On top of the toy quadcopter sits a motorbike's upper half: seat, tank, screen and handlebar. Please make it one piece. Datum: x right from the centre plane, y forward, z up from the floor.

It rests on the upper body, whose outline from the side has a flat at z 47 from y -13 to 3, and rises to humps of about z 62 behind and ahead of it. Two 1.7 x 6 screws come up through that 1.4 thick flat at (0, -8.5) and (0, -1).

The rider sits at z 60.4, glued to the seat, with a peg 3 across and 3 long at (0, -16.5). His gloves have 2.9 bores and slide on from the sides. Their axes pass through (0, 19, 66) and sweep 12° aft; each glove reaches from 9.0 to 13.8 along its axis.

Children lift the craft by the rider, and it falls 0.85 m. Keep it light, since it flies. The mould opens straight up. 50,000 a year.

A shell that is open below gives the bulk of a tank for little weight, so this is an ABS moulding with walls of about 1.1. Its flanks lean inward as they rise, which lets it leave a mould that opens straight up.

The underside is cut to the body's own side outline, so the seat drops between the humps and can't slide fore and aft. Two bosses, 3.8 across, stand on the flat with 1.4 pilot holes. The screws bite 6 - 1.4 = 4.6 deep.

The handlebar is moulded on, because a separate bar would need a joint just where the rider is pulled. It is 2.8 across for the 2.9 gloves, swept 12°, and ends 15.8 from the centre, past the gloves. Webs under its roots join it to the screen. The mould's core rises to the middle of each bar end, so the round bar needs no slide.

A 3.1 hole takes the rider's peg. The peg is loose in it and only places him; the glue holds him down. Raised covers on the flanks suggest an engine.

The model, in CadQuery:

```python
"""Seat."""

import math
import cadquery as cq

WALL, SHELL_WALL, DRAFT = 1, 1.1, 0.7  # ABS mouldings; the upper body, seat and rider are shells
UPPER_SIDE = [(-62, 30), (-62, 41), (-58.6, 44.6), (-44.8, 46.5), (-34.5, 61), (-30, 62.4), (-27.5, 59), (-21.3, 59), (-13, 47), (3, 47), (9.5, 62.5),
              (25.5, 59.6), (34.5, 50.5), (42, 39), (42, 30)]
SADDLE_Z = 47
SCREW_L = 6
PILOT_D = 1.4
BOSS_D = 3.8
SEAT_LOW = [(8.5, -27.3), (14.5, -21), (15, -9), (18.2, 2), (17, 10.8)]  # plan at the saddle's floor
SEAT_HIGH = [(4.6, -27.1), (5.6, -20), (3.9, -8), (10.5, 3), (11.2, 10.8)]
SEAT_HIGH_Z = 66
SEAT_LINE = [(-40, 60.4), (-5, 60.4), (27, 67)]
SCREEN = [(58, 16.5, 8.6, 10.2), (64, 16.2, 7.2, 8.2), (67.5, 16.2, 5.4, 5.6), (69.6, 16.6, 2.4, 2.6)]  # z, y, half width, half length
BAR_D, BAR_AT, BAR_L, BAR_SWEEP = 2.8, (0, 19, 66), 15.8, 12
SIDE_COVER, SIDE_COVER_PROUD = [(-5.5, 40), (9, 40), (9, 58), (-5, 54.5)], 0.45  # y, z: raised on each flank
SEAT_SCREWS = [(0, -8.5), (0, -1)]
RIDER_PEG = (-16.5, 3, 3)  # y, diameter, length


def mirrored(half):
    """A symmetric outline from its right half."""
    return [*half, *[(-x, y) for x, y in reversed(half)]]


def rise(length, degrees):
    return length * math.tan(math.radians(degrees))


def outline(points, plane, corner=0.0, inset=0.0):
    """A polygon on a plane, drawn in by inset, with round corners."""
    wire = cq.Wire.makePolygon([plane.toWorldCoords(p) for p in points], close=True)
    if inset:
        wire = wire.offset2D(-inset, "intersection")[0]
    if corner:
        wire = wire.fillet2D(corner, wire.Vertices())
    return wire


def slab(points, x=0.0, half=100, corner=0.0, inset=0.0):
    """A polygon of (y, z) extruded to both sides of the plane at x."""
    plane = cq.Plane.named("YZ", (x - half, 0, 0))
    return cq.Workplane(plane).add(outline(points, plane, corner, inset)).toPending().extrude(2 * half)


def post(at, d, z0, z1, angle=DRAFT):
    """A boss, pin or hole of diameter d at z0, which narrows toward z1."""
    return (
        cq.Workplane("XZ", origin=(at[0], at[1], 0))
        .polyline([(0, z0), (d / 2, z0), (d / 2 - rise(abs(z1 - z0), angle), z1), (0, z1)])
        .close()
        .revolve(360, (0, 0, 0), (0, 1, 0))
    )


def saddle():
    """The upper body's outline from the side, on which the seat lies."""
    return slab(UPPER_SIDE, corner=2.2)


def seat_flanks(inset):
    sections = [
        outline(mirrored(plan), cq.Plane.named("XY", (0, 0, z)), 2.2 - inset, inset * 1.1)
        for plan, z in ((SEAT_LOW, SADDLE_Z - 1), (SEAT_HIGH, SEAT_HIGH_Z))
    ]
    return cq.Workplane(obj=cq.Solid.makeLoft(sections, True))


def seat_skin(inset=0.0):
    side = [(SEAT_LINE[0][0], 20), (SEAT_LINE[-1][0], 20), *reversed(SEAT_LINE)]
    skin = seat_flanks(inset).intersect(slab(side, corner=10, inset=inset))
    top = [f for f in skin.faces().vals() if f.normalAt().z > 0.9]
    rim = [e for f in top for e in f.Edges() if sum(any(e.isSame(o) for o in g.Edges()) for g in top) == 1]
    skin = skin.newObject(rim).fillet(1.6 - inset)
    sections = [
        cq.Wire.makeEllipse(
            width - 1.15 * inset,
            length - 1.15 * inset,
            cq.Vector(0, y, z - inset * (z - SCREEN[0][0]) / 11),
            cq.Vector(0, 0, 1),
            cq.Vector(1, 0, 0),
        )
        for z, y, width, length in SCREEN
    ]
    return skin.union(cq.Workplane(obj=cq.Solid.makeLoft(sections)))


def engine_panel():
    """A raised cover and a stepped cylinder head on the seat's flank."""
    (x0, y0), (x1, y1) = SEAT_LOW[2:4]
    foot = cq.Plane(origin=(x0 + SIDE_COVER_PROUD, y0, SADDLE_Z - 1), xDir=(x1 - x0, y1 - y0, 0), normal=(0, 0, 1))
    cover = slab([(-0.7, 0.5), (4, 0.5), (4, 5.8), (1.5, 5.2), (0.4, 3.5)], 9.2, 1.6)
    head = slab([(-0.5, 0.5), (4.5, 0.5), (4.5, 6.4), (1.8, 5.8), (1.6, 4.6), (0.9, 4.4), (0.7, 3.2), (0.1, 3)], 3.8, 3.2)
    return cq.Workplane(obj=cover.union(head).val().moved(cq.Location(foot)))


def handlebar():
    clamp = SCREEN[0][2]
    block = mirrored([(BAR_D / 2 + 0.9, SCREEN[0][0]), (BAR_D / 2 + 0.6, BAR_AT[2] + BAR_D / 2 + 0.4)])
    return (
        cq.Workplane("YZ", origin=(5, 0, BAR_AT[2]))
        .circle(BAR_D / 2)
        .extrude(BAR_L - 5)
        .faces(">X")
        .edges()
        .fillet(0.8)
        .union(slab(block, clamp - 2, 2, 0.6))
        .rotate((0, 0, 0), (0, 0, 1), -BAR_SWEEP)
        .translate((*BAR_AT[:2], 0))
    )


def make_seat():
    bar, panel = handlebar(), engine_panel()
    seat = (
        seat_skin()
        .union(bar)
        .union(bar.mirror("YZ"))
        .union(seat_flanks(-SIDE_COVER_PROUD).intersect(slab(SIDE_COVER, corner=1.5)))
        .union(panel)
        .union(panel.mirror("YZ"))
        .cut(seat_skin(SHELL_WALL))
    )
    boss_limit = seat_skin(WALL / 2)
    for at in SEAT_SCREWS:
        seat = seat.union(post(at, BOSS_D, SADDLE_Z, SEAT_HIGH_Z, -DRAFT).intersect(boss_limit))
    seat = seat.cut(saddle())
    for at in SEAT_SCREWS:
        seat = seat.cut(post(at, PILOT_D, SADDLE_Z, SADDLE_Z + SCREW_L + 2))
    return seat.cut(post((0, RIDER_PEG[0]), RIDER_PEG[1] + 0.1, SEAT_LINE[0][1] - 2, SEAT_HIGH_Z, 0))


result = make_seat()
```
